This lid closes the top of a drone's 10 kg battery. Datum: centre of the metal top plate's upper face; x across, y along, z up.

- Plate: 95 by 274 mm, with a tongue to x = -94, notched 19 by 8 mm at both ends for the latches. M3 threads at (41, 0), (41, ±62), (-51, ±50), (-84, ±42).
- Corner guards bear at z = 4.5, with M4 screws at (±38.5, ±128).
- A 1.5 mm foam sheet on the plate must end up 1.0 mm thick.
- Under the lid: a plug at x = -72, 14 by 38 mm, up to z = 8. Its flange is 21 by 60 mm, up to z = 3, with 8 mm screw heads at y = ±25, up to z = 5; the plug floats 0.9 mm each way.
- Handle: rests at z = 12 on 5 mm posts at (0, ±102); its arch spans 172 mm and is 14 mm high in the middle. Pulled, it rises 4 mm. Fingers need at least 20 mm.
- Gauge pane: 20 by 60 by 1 mm, at x = -33.
- Latches: 18 mm wide, on 4 mm pins along x at y = ±141.5, z = 4.5; 50 N each.
- Sun and rain; 400 a year.

Sun, rain and a shape full of pockets point to moulded ASA, which weathers well; 400 a year carries the mould.

A 4.5 mm flange follows the plate and takes the screws and corner guards. From it a hollow crown with 2.5 mm walls rises to z = 12, which clears the plug by 1.5 mm. Its sides are drafted by 8°, so the lid leaves the mould easily. A 1 mm recess underneath holds the foam, and its rim is the stop that sets the squeeze.

The handle's arch alone is too low for fingers, so the crown has a scoop under it, 7.5 mm deep, which makes 21.5 mm in the middle. Under the outer fingers, 40 mm to either side, the arch is only 11 mm high: that makes 18.5 mm, 1.5 mm short. The pulled handle gives 22.5 mm, but the fingers must get under it first. So the scoop must become 9 mm deep, down to z = 3, which makes 20 mm there; its floor is then 2 mm thick and reaches down to the foam. Bosses round the two posts support the handle's ends. The gauge pane lies flush in a 1 mm seat.

At each end two knuckles stand 19.6 mm apart for the latch. Their pin holes run across the mould's opening direction, so they are drilled and reamed afterwards, which avoids side cores.

The part in CadQuery (millimetres):

```python
"""Pack lid."""

import cadquery as cq

CLEAR = {3: 3.4, 4: 4.5, 5: 5.5, 6: 6.6, 8: 9}
GASKET_FITTED = 1
CASE_X = 47.5
CASE_Y = 137
CASE_TOP = 45
PORT_AT = (38.5, 128)
GROOVE_Y = 129
TOP_PLATE_T = 3
TONGUE, TONGUE_BLEND = [(-CASE_X, 59), (-88, 49), (-94, 42)], 6
LID_T, LID_TOP, LID_WALL, LID_EDGE = 4.5, 60, 2.5, 0.8
LID_SEAL_OUT, LID_SEAL_PLAY = 2, 0.4  # the lid's gasket reaches so far beyond the crown, in a recess whose rim is its stop
LID_CROWN = [(34.5, 67), (36.5, 71), (36.5, 114), (24, 114), (24, 127), (-24, 127), (-24, 114), (-40, 114), (-40, 44), (-79, 35), (-86, 28)]
LID_SCREWS = [(41, -62), (41, 0), (41, 62), (-51, -50), (-51, 50), (-84, -42), (-84, 42)]
WINDOW_X, WINDOW = -33, (20, 60, 1)
SCOOP_X, SCOOP_TOP, SCOOP_FLOOR = 4, (48, 156), (34, 90)  # room for the fingers under the handle
LID_SLOT_AT, LID_SLOT = (42, -99), (3, 28, 3)
HANDLE_SCREW = 102
HANDLE_POST = (5, 20)
LATCH_AT = (141.5, 52.5)
LATCH_KNUCKLE = (9.5, 4.5, 4)
LATCH_PIN_D = 4
LID_Z = CASE_TOP + TOP_PLATE_T
BOTH = (-1, 1)


def corners(x, y):
    return [(i * x, j * y) for i in BOTH for j in BOTH]


def both_sides(half):
    """An outline from its half at +y."""
    return [*half, *((x, -y) for x, y in reversed(half))]


PORTS = corners(*PORT_AT)


def case_outline(notch, tongue):
    """The case from above, notched at both ends; a tongue blends into its side."""
    points = both_sides([(CASE_X, CASE_Y), (notch, CASE_Y), (notch, GROOVE_Y), (-notch, GROOVE_Y), (-notch, CASE_Y), (-CASE_X, CASE_Y), *tongue])
    x, y = tongue[-1][0] - 1, tongue[0][1] + 1
    return (
        cq.Sketch()
        .polygon([*points, points[0]])
        .vertices(cq.selectors.BoxSelector((x, -y, -1), (-CASE_X + 1, y, 1)))
        .fillet(TONGUE_BLEND)
        .reset()
    )


LID_H, LID_DRAFT = LID_TOP - LID_Z, 8


def lid_scoop(wall):
    """The scoop under the handle, or the same grown by a wall."""
    return (
        cq.Workplane("XY", origin=(SCOOP_X, 0, LID_T - wall))
        .rect(SCOOP_FLOOR[0] + wall, SCOOP_FLOOR[1] + wall)
        .workplane(offset=LID_H - LID_T)
        .rect(SCOOP_TOP[0] + wall, SCOOP_TOP[1] + wall)
        .loft()
    )


def crown_outline(z=0):
    return cq.Workplane("XY", origin=(0, 0, z)).polyline(both_sides(LID_CROWN)).close()


def handle_cones(bottom, top, height):
    """A cone at each of the handle's screws."""
    cone = cq.Solid.makeCone(bottom, top, height)
    return (
        cq.Workplane("XY")
        .pushPoints([(0, -HANDLE_SCREW), (0, HANDLE_SCREW)])
        .eachpoint(lambda loc: cone.moved(loc))
    )


def lid_room():
    """The hollow under the crown, less the scoop and the two bosses under the handle, and the gasket's recess."""
    recess = crown_outline().offset2D(LID_SEAL_OUT + LID_SEAL_PLAY, "intersection").extrude(GASKET_FITTED)
    return (
        crown_outline()
        .offset2D(0.6 - LID_WALL, "intersection")
        .extrude(LID_H - LID_WALL, taper=LID_DRAFT)
        .cut(lid_scoop(LID_WALL))
        .cut(handle_cones(4.8, 5.2, LID_H - LID_WALL))
        .union(recess)
    )


def lid_moulding():
    inside, wide, r = LATCH_KNUCKLE
    crown = (
        crown_outline(LID_T)
        .extrude(LID_H - LID_T, taper=LID_DRAFT)
        .faces(">Z")
        .edges()
        .fillet(LID_EDGE)
    )
    knuckles = (  # for the latch pins
        cq.Workplane("XY")
        .pushPoints(corners(inside + wide / 2 + 0.3, LATCH_AT[0] - 1))
        .rect(wide, 2 * r + 2)
        .extrude(LATCH_AT[1] - LID_Z + r, taper=1.5)
        .faces(">Z")
        .edges("|X")
        .fillet(r - 0.5)
    )
    slot = cq.Workplane("XY", origin=(*LID_SLOT_AT, LID_T - LID_SLOT[2])).box(*LID_SLOT, centered=(True, True, False))
    pane = cq.Workplane("XY", origin=(WINDOW_X, 0, LID_H - WINDOW[2])).rect(WINDOW[0] + 0.4, WINDOW[1] + 0.4).extrude(WINDOW[2])
    opening = cq.Workplane("XY", origin=(WINDOW_X, 0, LID_H - LID_WALL)).rect(WINDOW[0] - 6, WINDOW[1] - 6).extrude(LID_WALL)
    return (
        cq.Workplane("XY")
        .placeSketch(case_outline(inside, TONGUE))
        .extrude(LID_T, taper=2)
        .union(crown)
        .union(knuckles)
        .cut(lid_room())
        .cut(lid_scoop(0))
        .cut(slot)
        .cut(pane)
        .cut(opening)
        .cut(cq.Workplane("XY").pushPoints(LID_SCREWS).circle(CLEAR[3] / 2).extrude(LID_T))
        .cut(cq.Workplane("XY").pushPoints(PORTS).circle(CLEAR[4] / 2).extrude(LID_T))
        .cut(handle_cones(HANDLE_POST[0] / 2 + 0.2, HANDLE_POST[0] / 2 + 0.4, LID_H))
    )


pin_reach = LATCH_KNUCKLE[0] + LATCH_KNUCKLE[1] + 1
pin_holes = (
    cq.Workplane("YZ", origin=(-pin_reach, 0, 0))
    .pushPoints([(s * LATCH_AT[0], LATCH_AT[1] - LID_Z) for s in BOTH])
    .circle(LATCH_PIN_D / 2)
    .extrude(2 * pin_reach)
)

result = lid_moulding().cut(pin_holes)
```
